The upper half of an exoskeleton's backpack needs a housing over its battery. Origin is the middle of the hip axis: x to the left, y to the rear, z up. It is screwed to a plate whose rear face is at y = 202, by four M4 threads at x = ±98, z = 305 and 425, and meets a lower lid at z = 281, whose back is at y = 300. The lid is 256 wide; on each side of it stands an actuator's pod, from x = ±129 to ±222, with its top at z = 280. The battery, 154 wide and 46 thick, stands on the plate from z = 298 to 445, with a handle up to 457, and is drawn out upwards. A hatch, 202 × 63 × 2.5 mm, closes the top flush under two M4 thumb screws at x = ±91, y = 225. On the left side go a 22 mm emergency stop button (y = 248, z = 385, 34 deep) and a 16 mm power switch (y = 222, z = 345, 30 deep) that mustn't be knocked by chance. The electronics below give off heat. One a year.

For a single piece of this size a mould is out of the question, so it is sintered in PA12 with a 2 mm wall, then painted. That also lets bosses, frame and collar grow from the wall in one piece. The 2 mm are measured level, so where the sides flare at the foot the wall is only about 1.4 mm thick.

The back follows the lid at y = 300, and the top ends at z = 460, just over the handle. At the foot the sides flare to x = ±168, out over the pods. The top has a 2.5 mm recess for the hatch, with a frame beneath it and inserts for the thumb screws. The opening inside is 160 × 53 mm, which leaves 3 mm or more round the battery.

Four 13 mm tubes run from the back wall to the plate. Their screws sit 4 mm from the plate, so short M4 × 12 screws do and the thin wall isn't squeezed.

The sides taper, and a button needs a flat face. Each control therefore has its own round boss with a 3 mm panel. The switch's boss carries a 6 mm high collar, and the switch lies below its rim, safe from knocks. Seven slots in the back let warm air out.

The part in CadQuery (millimetres):

```python
"""Backpack hood."""

import math
import cadquery as cq

CLEAR = {2: 2.4, 3: 3.4, 4: 4.5, 5: 5.5, 6: 6.6, 8: 8.4}
COVER_WALL = 2
PLATE_BACK = 202
PACK_FRONT = 186
PACK_BACK = 300
PACK_SPLIT = 281
PACK_TOP = 460
HOOD_SCREWS = [(x, z) for x in (98, -98) for z in (305, 425)]


def rounded(x, y, radius, z0, z1):
    """An upright block with round corners."""
    return (
        cq.Workplane("XY", origin=((x[0] + x[1]) / 2, (y[0] + y[1]) / 2, z0))
        .box(x[1] - x[0], y[1] - y[0], z1 - z0, centered=(True, True, False))
        .edges("|Z")
        .fillet(radius)
    )


def side_post(d, x0, x1, at):
    """A cylinder along x, placed in y and z."""
    return cq.Workplane("YZ", origin=(x0, *at)).circle(d / 2).extrude(x1 - x0)


def pack_section(z, half, back, wall):
    half, front, back, radius = half - wall, PACK_FRONT - 2 * wall, back - wall, 36 - wall
    bulge = radius * (1 - math.sqrt(0.5))
    return (
        cq.Workplane("XY", origin=(0, 0, z))
        .moveTo(half, front)
        .lineTo(half, back - radius)
        .threePointArc((half - bulge, back - bulge), (half - radius, back))
        .lineTo(-half + radius, back)
        .threePointArc((-half + bulge, back - bulge), (-half, back - radius))
        .lineTo(-half, front)
        .close()
        .val()
    )


def tower(rows, wall):
    return cq.Workplane(obj=cq.Solid.makeLoft([pack_section(*row, wall) for row in rows]))


HOOD_ROWS = [(PACK_SPLIT + 1, 168), (297, 152), (318, 138), (345, 131), (385, 127), (425, 124), (446, 122)]
STOP_BUTTON_AT = (248, 385)
STOP_BUTTON_X = 131
POWER_SWITCH_AT, POWER_SWITCH_X = (222, 345), 136
HATCH_HALF, HATCH_Y, HATCH_T, HATCH_SCREWS = 101, (194, 257), 2.5, [(91, 225), (-91, 225)]


def hatch_block(grow, z0, z1):
    return rounded(
        (-HATCH_HALF - grow, HATCH_HALF + grow), (HATCH_Y[0] - grow, HATCH_Y[1] + grow), 8 + grow, z0, z1
    )


rows = [(z, half, PACK_BACK) for z, half in HOOD_ROWS]


def crown(wall):
    return tower(
        [rows[-1], (PACK_TOP - 4 - wall / 2, 118, PACK_BACK - 4), (PACK_TOP - wall, 109, PACK_BACK - 13)], wall
    )


hood = (
    tower(rows, 0)
    .union(crown(0))
    .union(side_post(44, 120, STOP_BUTTON_X, STOP_BUTTON_AT))
    .union(side_post(28, 120, POWER_SWITCH_X + 6, POWER_SWITCH_AT))
    .cut(side_post(23, POWER_SWITCH_X, POWER_SWITCH_X + 6, POWER_SWITCH_AT))  # the collar guards the button from knocks
)

inside = tower([(PACK_SPLIT, 169, PACK_BACK)] + rows[1:], COVER_WALL).union(crown(COVER_WALL))
hood = (
    hood.cut(inside)
    .cut(side_post(38, 110, STOP_BUTTON_X - 3, STOP_BUTTON_AT))
    .cut(side_post(22.4, 110, 140, STOP_BUTTON_AT))  # IEC 60947 22 mm panel hole
    .cut(side_post(23, 110, POWER_SWITCH_X - 3, POWER_SWITCH_AT))
    .cut(side_post(16.2, 110, 140, POWER_SWITCH_AT))  # IEC 60947 16 mm panel hole
)


def screw_posts(d, y0, y1):
    return cq.Workplane("XZ", origin=(0, y0, 0)).pushPoints(HOOD_SCREWS).circle(d / 2).extrude(y0 - y1)


hood = (
    hood.union(screw_posts(13, PLATE_BACK, PACK_BACK).intersect(tower(rows, COVER_WALL / 2)))
    .cut(screw_posts(9, PLATE_BACK + 4, PACK_BACK + 5))
    .cut(screw_posts(CLEAR[4], PLATE_BACK, PLATE_BACK + 4))
)

hatch_posts = cq.Workplane("XY", origin=(0, 0, PACK_TOP - 12)).pushPoints(HATCH_SCREWS).circle(5).extrude(11)
hatch_holes = cq.Workplane("XY", origin=(0, 0, PACK_TOP - 10)).pushPoints(HATCH_SCREWS).circle(2.5).extrude(10)
hood = (
    hood.union(hatch_block(3, PACK_TOP - HATCH_T - COVER_WALL, PACK_TOP - 1))
    .union(hatch_posts)
    .cut(hatch_block(0.3, PACK_TOP - HATCH_T, PACK_TOP))
    .cut(rounded((-80, 80), (HATCH_Y[0] + 5, HATCH_Y[1] - 5), 3, PACK_TOP - 12, PACK_TOP))  # the battery comes out here
    .cut(hatch_holes)
)

vents = (
    cq.Workplane("XZ", origin=(0, PACK_BACK + 5, 0))
    .pushPoints([(0, z + 2) for z in range(330, 420, 14)])
    .box(100, 4, 11, centered=(True, True, False))
    .edges("|Y")
    .fillet(1.9)
)

result = hood.cut(vents)
```
